- Housing of a slotted optical sensor, 5 V, used at two places in a plate reader: to find the stage's home and the filter wheel's.
- Datum: the seat's surface, midway between the screws.
- Both seats: two M3 threads 19 mm apart, with an opening between them, 11 mm along the screw line and 9 mm across. The three-wire lead comes from the far side, through this opening. The screws' heads are 5.7 mm across.
- Stage flag: a 3 mm screw that crosses the screw line at its middle; its tip passes 6 mm above the seat. The stage itself passes at 13 mm.
- Wheel flag: 2 mm thick, on the same line at 24 mm radius; its tip passes 4.5 mm above the seat. The wheel turns at 11.5 mm.
- The flags must never touch the housing.
- Two per instrument, 1200 a year.

Both flags cross the middle of the screw line, so one housing serves both places: a fork with a foot on each side. It is moulded in black plastic.

The slot is 5 mm wide. That leaves 1 mm on each side of the 3 mm screw and about 1.3 mm beside the wheel's flag, which passes on an arc. Its floor is 2.5 mm above the seat, so the lower flag still clears it by 2 mm.

The fork is 11 mm high, half a millimetre under the turning wheel, which is the tighter of the two places. The flags then reach 5 and 6.5 mm into the slot.

Each arm is 4 mm thick, which makes the fork 13 mm wide. With the screws 19 mm apart, their heads just pass beside it. The feet are 2.5 mm thick with 3.2 mm holes, and the whole housing is 25 x 6.5 mm.

The socket is a bought JST PH header with three pins, 8 x 4.5 mm, which fits the lead's plug and takes it only one way round. A socket moulded in one piece with the housing would stand in the way of the pockets, which open from below. The header points back through the seat's opening, so the lead stays on the far side, away from the moving flag.

Solid arms could not sense anything, so each has a pocket of 2.6 x 4.7 mm, one for the light source and one for the receiver. This leaves walls of 0.7 and 0.9 mm. The plastic is coloured with carbon black, as some dyed blacks let infrared through. A slit 1 mm wide opens each pocket to the slot, from 7 mm above the seat to the top. Both flags cover it: the stage's reaches 1 mm below its lower end, the wheel's 2.5 mm.

The light source, its resistor, the receiver and the socket are soldered to a board of 11.4 x 4.5 x 0.8 mm, which joins them without loose leads. It is pushed in from below against a ledge and glued round its edge, 0.2 mm inside the seat's surface. Within the ledge, a recess leaves 0.8 mm above the board for the ends of the socket's pins, which are cut to 0.6 mm. The slot's floor is 0.7 mm thick there. The ledge also keeps stray light from passing under the slot.

CAD program (FreeCAD, mm):

```python
"""Home sensor."""

import FreeCAD as App
import Part
from FreeCAD import Vector


def pair(middle, span):
    return middle - span / 2, middle + span / 2


SENSOR_SPAN = 19


def block(xs, ys, zs):
    size = [b - a for a, b in (xs, ys, zs)]
    return Part.makeBox(*size, Vector(xs[0], ys[0], zs[0]))


sensor = block(pair(0, 25), pair(0, 6.5), (0, 2.5))
sensor = sensor.fuse(block(pair(0, 13), pair(0, 6.5), (0, 11)))
sensor = sensor.cut(block(pair(0, 5), pair(0, 6.5), (2.5, 11)))
sensor = sensor.cut(block(pair(0, 11.6), pair(0, 4.7), (0, 1)))  # for the board, which carries the bought socket
sensor = sensor.cut(block(pair(0, 5.4), pair(0, 3.5), (0, 1.8)))  # for the ends of the socket's pins
for x in pair(0, 9):  # for the light source and the receiver
    sensor = sensor.cut(block(pair(x, 2.6), pair(0, 4.7), (0, 10.3)))
sensor = sensor.cut(block(pair(0, 6.4), pair(0, 1), (7, 11)))  # the beam's slits
holes = [Part.makeCylinder(3.2 / 2, 2.5, Vector(x, 0, 0)) for x in pair(0, SENSOR_SPAN)]
sensor = sensor.cut(holes).removeSplitter()

result = sensor
Part.show(result)
```
